Upper body of a two-jaw gripper: guides the jaws, closes the cylinder. Datum: robot face centre, x along travel, z up.

- Jaws: 35.6 wide from z 104.5; three 15° ribs a side at z 110.2, 118.4, 126.6, 6.5 thick at y 18, 49.4 over tips; ends x ±92 shut; travel 25; interchangeable; under each a switch cam, its 8 mm wide nose down to z 102.8.
- Wedge: 90 x 29, underside z 90 shut; its 23.95 rod rises 25, sometimes side-loaded.
- Lower body (the extension): 154 x 100 up to z 50; from there a tongue 112.7 wide, with bulges of radius 43.85 about x ±20, rises to the joint at z 58.5; bore 116 x 76, M6 screws ±51.5/±39, 6 mm dowels ±70/15, 4.5 mm air passages 41.5/±41 and -41.5/-41.
- Piston: 113 x 73, top z 83 open, middle recess 35 to z 61, two 12 mm lugs at y ±30 to z 103.
- Six nested pairs of springs at ±40.5/0 and ±24/±20.5: 2,670 N in all when open; they bear at z 84 on steel guides, whose 24 x 1.5 flanges lie above.
- Flush cover over wedge.
- Robot: M8 screws ±65/±35, or two M10 sideways, 130 apart.
- G1/8 air, 6.5 bar; M8 and 4 mm switches.
- Each finger: 1,805 N at z 178; both: 5,000 N axial.
- Dusty; 600 a year.

The housing is a slide and a pressure vessel at once, so it is milled from 7075-T6 and hard anodised. At 600 a year a block costs less than casting tools.

A 36 mm channel runs the full 234 mm, so the jaws stay supported over their whole length when open. Its three grooves a side are 7 mm deep. A short broach sizes all flanks together, which keeps them alike from housing to housing and lets jaws interchange.

The side-loaded rod needs length: a 34 mm boss reaches down to z 61 and takes a bush of 27 mm outside diameter, 20 mm long, with the rod seal below it. A 98 x 32 pocket in the channel's floor, down to z 89.5, lets the wedge sink in, which saves height. The roof at z 84 has a shallow seat for the flange of each spring guide.

An oval O-ring groove seals the joint. Plugged M5 ports can blow clean air into the guide against dust.

The part in CadQuery (millimetres):

```python
"""Housing."""

from math import radians, tan
import cadquery as cq

# Threads: d, pitch, core
M3 = (3, 0.5, 2.5)
M4 = (4, 0.7, 3.3)
M5 = (5, 0.8, 4.2)
M6 = (6, 1, 5)
G1_8 = (9.728, 0.907, 8.8)  # ISO 228 pipe thread
RUN_OUT = 3  # pitches of core hole beyond a blind thread
LEAD_IN, SMALL_LEAD_IN = 0.5, 0.3
DRILL_POINT = 140
STROKE = 25  # each jaw
LENGTH, WIDTH, HEIGHT = 234, 100, 141
BLOCK_LENGTH = 154
BEAM_Z = 89.5
BEVEL, CORNER_CUT = 7, 14
FOOT_Z, JOINT_Z = 50, 58.5
TONGUE_LENGTH = 113
TONGUE_R = 44
TONGUE_BLEND = 12
DOWEL_XY = [(x * 70, 15) for x in (1, -1)]
DOWEL_D = 6
DOWEL_PRESS = 0.02
DOWEL_IN_FOOT = 11
DOWEL_DRILL, REAM_SPARE = 5.8, 1
CHANNEL_WIDTH, CHANNEL_Z = 36, 104
RIB_COUNT, RIB_PITCH, RIB_TOP_Z = 3, 8.2, 126.6
RIB_ROOT, RIB_DEPTH, RIB_ANGLE = 6.6, 7, 15
RIB_ZS = [RIB_TOP_Z - i * RIB_PITCH for i in range(RIB_COUNT)]
CAM_WAY_WIDTH, CAM_WAY_DEPTH = 12, 1.5
OVAL_X = 20  # from the middle to the centre of each round end
CAVITY_R, ROOF_Z = 37.5, 84
BOSS_D, BOSS_Z = 34, 61
ROD_HOLE = 24.3
BUSH_D = 27
BUSH_Z = 69
ROD_GROOVE_D, ROD_GROOVE_WIDTH, ROD_GROOVE_Z = 29, 4, 63
JOINT_GROOVE_R, JOINT_GROOVE_WIDTH, FACE_GROOVE_DEPTH, FACE_CORD = 40.35, 2.1, 1.15, 1.5
POCKET_LENGTH, POCKET_WIDTH, POCKET_R, POCKET_Z = 98, 32, 6.5, 89.5
LUG_Y = 30
LUG_ROOM_D = 14
LUG_ROOM_Z = 104
SPRING_XY = [(x * 40.5, 0) for x in (1, -1)] + [(x * 24, y * 20.5) for x in (1, -1) for y in (1, -1)]
GUIDE_FLANGE = 1.5
GUIDE_SEAT_D = 24.3
PORT_X, PORT_Z = 41.5, 72.5
PORT_THREAD_DEPTH, PORT_DEPTH = 10, 13  # 10 of full thread, for an ISO 1179 stud or a DIN 908 plug
PORT_B_D, PORT_B_DEPTH = 5, 23  # on into the room above the piston
PURGE_Z, PURGE_D = 119, 2.5
PURGE_DEPTH = (WIDTH - CHANNEL_WIDTH) / 2 - RIB_DEPTH + 2
PLUG_THREAD_DEPTH = 6.5
PASSAGE_D = 4.5
PASSAGE_Y = 41
PASSAGE_TOP_Z = 73.5
PASSAGE_RING = (PASSAGE_D, FACE_CORD)
A_PASSAGES = [(PORT_X, -PASSAGE_Y), (PORT_X, PASSAGE_Y)]
BASE_PORTS = [(PORT_X, -PASSAGE_Y), (-PORT_X, -PASSAGE_Y)]  # hose-free feed
PASSAGES = A_PASSAGES + BASE_PORTS[1:]
MOUNT_X, MOUNT_Y = 65, 35
MOUNT_XY = [(x * MOUNT_X, y * MOUNT_Y) for x, y in ((1, 1), (-1, -1), (1, -1), (-1, 1))]
MOUNT_COUNTERBORE = 14.5
MOUNT_HEAD_Z = 70
MOUNT_CLEAR = 9
SIDE_Z, SIDE_CLEAR, SIDE_COUNTERBORE, SIDE_HEAD_DEPTH = 85, 10.5, 17, 30
SEAT_D, SEAT_DEPTH = 14, 4.5
END_HOLE_Y, END_HOLE_Z, END_THREAD_DEPTH = 26, 101, 8
TIE_XY = [(x * 51.5, y * 39) for x in (1, -1) for y in (1, -1)]  # extension screws
TIE_THREAD_DEPTH = 15
SWITCH_WAY_WIDTH, SWITCH_WAY_R, SWITCH_WAY_DEPTH, SWITCH_WAY_TOP_Z = 11.5, 3, 3.5, 112
SWITCH_SLOT_D, SWITCH_SLOT_X, SWITCH_SLOT_Y, SWITCH_SLOT_TOP_Z = 4.3, 3, -45, 108.5
CLAMP_THICK = 7
CLAMP_SCREW_Y = 9.5
CLAMP_SCREW_Z = 75
CLAMP_THREAD_DEPTH = 11.5
SENSOR_HOLE = 8.5
SENSOR_X = BLOCK_LENGTH / 2 + CLAMP_THICK
SENSOR_STOP_Z, SENSOR_WINDOW = 101.7, 7  # a switch is pushed up to this shoulder, 1.1 under the cam's nose
JAW_X1 = LENGTH / 2 - STROKE
COVER_LENGTH, COVER_WIDTH, COVER_THICK, COVER_R, COVER_PLAY = 52, 54, 2.5, 3.5, 0.2
COVER_XY = [(x * 19, y * 22) for x in (1, -1) for y in (1, -1)]
COVER_THREAD_DEPTH = 6.5
COVER_DRILLED = 7.5
PLATE_LENGTH, PLATE_HEIGHT, PLATE_THICK, PLATE_PLAY, PLATE_X, PLATE_Z = 44.5, 12.5, 0.5, 0.25, 41, 118.5
UP, DOWN, FRONT, REAR, RIGHT, LEFT = (0, 0, 1), (0, 0, -1), (0, -1, 0), (0, 1, 0), (1, 0, 0), (-1, 0, 0)
STANDING = (True, True, False)


def at_height(spots, z):
    return [(x, y, z) for x, y in spots]


def holes(body, spots, face, d, depth, lead_in=0.0):
    """Round holes at spots, into a face that looks the given way."""
    inward = cq.Vector(*face) * -1
    tools = [cq.Solid.makeCylinder(d / 2, depth, cq.Vector(*spot), inward) for spot in spots]
    if lead_in:
        tools += [cq.Solid.makeCone(d / 2 + lead_in, d / 2, lead_in, cq.Vector(*spot), inward) for spot in spots]
    return body.newObject([body.val().cut(*tools).clean()])


def core_depth(pitch, depth):
    return depth + RUN_OUT * pitch


def tapped(body, spots, face, thread, depth, drilled=None, lead_in=SMALL_LEAD_IN):
    """Tapped holes: the thread at its major diameter, and the core hole beyond it."""
    d, pitch, core = thread
    body = holes(body, spots, face, d, depth, lead_in)
    return holes(body, spots, face, core, drilled or core_depth(pitch, depth))


def reamed(body, spots, face, d, depth, lead_in):
    """Blind dowel holes, and the drilled hole beyond the reamer."""
    body = holes(body, spots, face, d, depth, lead_in)
    return holes(body, spots, face, DOWEL_DRILL, depth + REAM_SPARE)


def oval(r, z=0):
    """The cylinder's section, with round ends of radius r."""
    return cq.Workplane("XY", origin=(0, 0, z)).slot2D(2 * OVAL_X + 2 * r, 2 * r)


def tongue(past=10):
    """The extension's raised part, which fills the recess between the housing's feet."""
    return (
        cq.Workplane("XY")
        .rect(TONGUE_LENGTH, WIDTH + 2 * past)
        .extrude(JOINT_Z)
        .union(oval(TONGUE_R).extrude(JOINT_Z))
        .edges("|Z")
        .filter(lambda edge: 1 < abs(edge.Center().y) < TONGUE_R)
        .fillet(TONGUE_BLEND)
    )


def beam_outline():
    x, y = LENGTH / 2, WIDTH / 2
    half = [(x - CORNER_CUT, -y), (x, BEVEL - y), (x, y - BEVEL), (x - CORNER_CUT, y)]
    return half + [(-x, -y) for x, y in half]


def flank_half(y):
    """Half the thickness of a rib at y from the middle."""
    return RIB_ROOT / 2 - (y - CHANNEL_WIDTH / 2) * tan(radians(RIB_ANGLE))


def channel_section():
    """The (y, z) corners of the channel with its grooves."""
    root, tip = CHANNEL_WIDTH / 2, CHANNEL_WIDTH / 2 + RIB_DEPTH
    side = [(root, CHANNEL_Z)]
    for z in reversed(RIB_ZS):
        side += [(root, z - flank_half(root)), (tip, z - flank_half(tip)),
                 (tip, z + flank_half(tip)), (root, z + flank_half(root))]
    side.append((root, HEIGHT))
    return side + [(-y, z) for y, z in reversed(side)]


front, rear = -WIDTH / 2, WIDTH / 2

# Guide beam with cut corners and bevelled top edges, on the lower block
bevel = (
    cq.Workplane("YZ")
    .polyline([(rear, HEIGHT - BEVEL), (rear, HEIGHT), (rear - BEVEL, HEIGHT)])
    .close()
    .extrude(LENGTH, both=True)
)
block = cq.Workplane("XY", origin=(0, 0, FOOT_Z)).box(BLOCK_LENGTH, WIDTH, BEAM_Z - FOOT_Z, centered=STANDING)
housing = (
    cq.Workplane("XY", origin=(0, 0, BEAM_Z))
    .polyline(beam_outline())
    .close()
    .extrude(HEIGHT - BEAM_Z)
    .cut(bevel)
    .cut(bevel.mirror("XZ"))
    .union(block)
    .cut(tongue())
)

# Channel with three grooves a side and a lead-in at each mouth, the cams' way, the wedge's pocket and the cover's recess
housing = housing.cut(cq.Workplane("YZ").polyline(channel_section()).close().extrude(LENGTH, both=True))
housing = (
    housing.edges()
    .filter(lambda edge: abs(edge.Center().x) > JAW_X1 and edge.Center().z > BEAM_Z + 1)
    .filter(lambda edge: abs(edge.Center().y) < CHANNEL_WIDTH / 2 + RIB_DEPTH + 1)
    .chamfer(LEAD_IN)
)
cam_way = cq.Workplane("XY", origin=(0, 0, CHANNEL_Z - CAM_WAY_DEPTH)).box(
    LENGTH, CAM_WAY_WIDTH, CAM_WAY_DEPTH, centered=STANDING
)
pocket = (
    cq.Workplane("XY", origin=(0, 0, POCKET_Z))
    .box(POCKET_LENGTH, POCKET_WIDTH, CHANNEL_Z - POCKET_Z, centered=STANDING)
    .edges("|Z")
    .fillet(POCKET_R)
)
cover_recess = (
    cq.Workplane("XY", origin=(0, 0, HEIGHT - COVER_THICK))
    .box(COVER_LENGTH + 2 * COVER_PLAY, COVER_WIDTH + 2 * COVER_PLAY, COVER_THICK, centered=STANDING)
    .edges("|Z")
    .fillet(COVER_R + COVER_PLAY)
)
housing = housing.cut(cam_way).cut(pocket).cut(cover_recess)
housing = tapped(housing, at_height(COVER_XY, HEIGHT - COVER_THICK), UP, M3, COVER_THREAD_DEPTH, COVER_DRILLED)

# Upper room of the cylinder: rod boss with bush seat and seal groove, spring seats and rooms for the magnet lugs
housing = (
    housing.cut(oval(CAVITY_R).extrude(ROOF_Z))
    .cut(oval(CAVITY_R + LEAD_IN, JOINT_Z).extrude(LEAD_IN, taper=45))
    .union(cq.Workplane("XY", origin=(0, 0, BOSS_Z)).circle(BOSS_D / 2).extrude(ROOF_Z - BOSS_Z))
)
housing = holes(housing, [(0, 0, BOSS_Z)], DOWN, ROD_HOLE, POCKET_Z - BOSS_Z, LEAD_IN)
housing = holes(housing, [(0, 0, POCKET_Z)], UP, BUSH_D, POCKET_Z - BUSH_Z, LEAD_IN)
housing = holes(housing, [(0, 0, ROD_GROOVE_Z)], DOWN, ROD_GROOVE_D, ROD_GROOVE_WIDTH)
housing = holes(housing, at_height(SPRING_XY, ROOF_Z), DOWN, GUIDE_SEAT_D, GUIDE_FLANGE)
housing = holes(housing, [(0, y * LUG_Y, ROOF_Z) for y in (1, -1)], DOWN, LUG_ROOM_D, LUG_ROOM_Z - ROOF_Z)

# Joint face: O-ring groove, air passages with their O-ring seats, threads and dowel holes for the extension
joint_groove = (
    oval(JOINT_GROOVE_R + JOINT_GROOVE_WIDTH / 2, JOINT_Z)
    .extrude(FACE_GROOVE_DEPTH)
    .cut(oval(JOINT_GROOVE_R - JOINT_GROOVE_WIDTH / 2, JOINT_Z).extrude(FACE_GROOVE_DEPTH))
)
housing = housing.cut(joint_groove)
housing = holes(housing, at_height(PASSAGES, JOINT_Z), DOWN, PASSAGE_D, PASSAGE_TOP_Z - JOINT_Z)
housing = holes(housing, at_height(PASSAGES, JOINT_Z), DOWN, PASSAGE_RING[0] + 2 * FACE_CORD, FACE_GROOVE_DEPTH)
housing = tapped(housing, at_height(TIE_XY, JOINT_Z), DOWN, M6, TIE_THREAD_DEPTH)
housing = reamed(housing, at_height(DOWEL_XY, FOOT_Z), DOWN, DOWEL_D - DOWEL_PRESS, DOWEL_IN_FOOT, SMALL_LEAD_IN)

# Air ports G1/8 in front, M5 behind, and the purge ports into the guide
housing = tapped(housing, [(x * PORT_X, front, PORT_Z) for x in (1, -1)], FRONT, G1_8, PORT_THREAD_DEPTH, PORT_DEPTH)
housing = holes(housing, [(-PORT_X, front, PORT_Z)], FRONT, PORT_B_D, PORT_B_DEPTH)
housing = tapped(housing, [(PORT_X, rear, PORT_Z)], REAR, M5, PLUG_THREAD_DEPTH, PORT_DEPTH)
housing = tapped(housing, [(-PORT_X, rear, PORT_Z)], REAR, M5, PLUG_THREAD_DEPTH, PORT_B_DEPTH)
for y, face in ((front, FRONT), (rear, REAR)):
    housing = tapped(housing, [(0, y, PURGE_Z)], face, M5, PLUG_THREAD_DEPTH)
    housing = holes(housing, [(0, y, PURGE_Z)], face, PURGE_D, PURGE_DEPTH)

# Mounting holes through the rails and across the block
side_front = [(x * MOUNT_X, front, SIDE_Z) for x in (1, -1)]
side_rear = [(x * MOUNT_X, rear, SIDE_Z) for x in (1, -1)]
housing = holes(housing, at_height(MOUNT_XY, HEIGHT), UP, MOUNT_COUNTERBORE, HEIGHT - MOUNT_HEAD_Z, SMALL_LEAD_IN)
housing = holes(housing, at_height(MOUNT_XY, FOOT_Z), DOWN, MOUNT_CLEAR, MOUNT_HEAD_Z - FOOT_Z, LEAD_IN)
housing = holes(housing, side_front, FRONT, SIDE_CLEAR, WIDTH)
housing = holes(housing, side_front, FRONT, SIDE_COUNTERBORE, SIDE_HEAD_DEPTH, SMALL_LEAD_IN)
housing = holes(housing, side_rear, REAR, SEAT_D, SEAT_DEPTH, SMALL_LEAD_IN)

# Switch slots in their recess, the name plate's recess, and the holes of the ends
switch_way = (
    cq.Workplane("XY", origin=(0, front, FOOT_Z))
    .box(SWITCH_WAY_WIDTH, SWITCH_WAY_DEPTH, SWITCH_WAY_TOP_Z - FOOT_Z, centered=(True, False, False))
    .edges("|Y")
    .fillet(SWITCH_WAY_R)
)
housing = housing.cut(switch_way)
switch_slots = [(x * SWITCH_SLOT_X, SWITCH_SLOT_Y, SWITCH_SLOT_TOP_Z) for x in (1, -1)]
housing = holes(housing, switch_slots, UP, SWITCH_SLOT_D, SWITCH_SLOT_TOP_Z - JOINT_Z)
for spot in switch_slots:
    point_height = SWITCH_SLOT_D / 2 / tan(radians(DRILL_POINT / 2))
    housing = housing.cut(cq.Solid.makeCone(SWITCH_SLOT_D / 2, 0, point_height, cq.Vector(*spot), cq.Vector(*UP)))
plate_recess = (
    cq.Workplane("XZ", origin=(PLATE_X, front, PLATE_Z))
    .slot2D(PLATE_LENGTH + 2 * PLATE_PLAY, PLATE_HEIGHT + 2 * PLATE_PLAY)
    .extrude(-PLATE_THICK)
)
housing = housing.cut(plate_recess)
for x, face in ((1, RIGHT), (-1, LEFT)):
    end_holes = [(x * LENGTH / 2, y * END_HOLE_Y, END_HOLE_Z) for y in (1, -1)]
    clamp_holes = [(x * BLOCK_LENGTH / 2, y * CLAMP_SCREW_Y, CLAMP_SCREW_Z) for y in (1, -1)]
    housing = holes(housing, [(x * SENSOR_X, 0, BEAM_Z)], DOWN, SENSOR_HOLE, SENSOR_STOP_Z - BEAM_Z)
    housing = holes(housing, [(x * SENSOR_X, 0, BEAM_Z)], DOWN, SENSOR_WINDOW, CHANNEL_Z - BEAM_Z)
    housing = tapped(housing, end_holes, face, M4, END_THREAD_DEPTH, lead_in=0)
    housing = tapped(housing, clamp_holes, face, M4, CLAMP_THREAD_DEPTH, lead_in=0)

result = housing
```
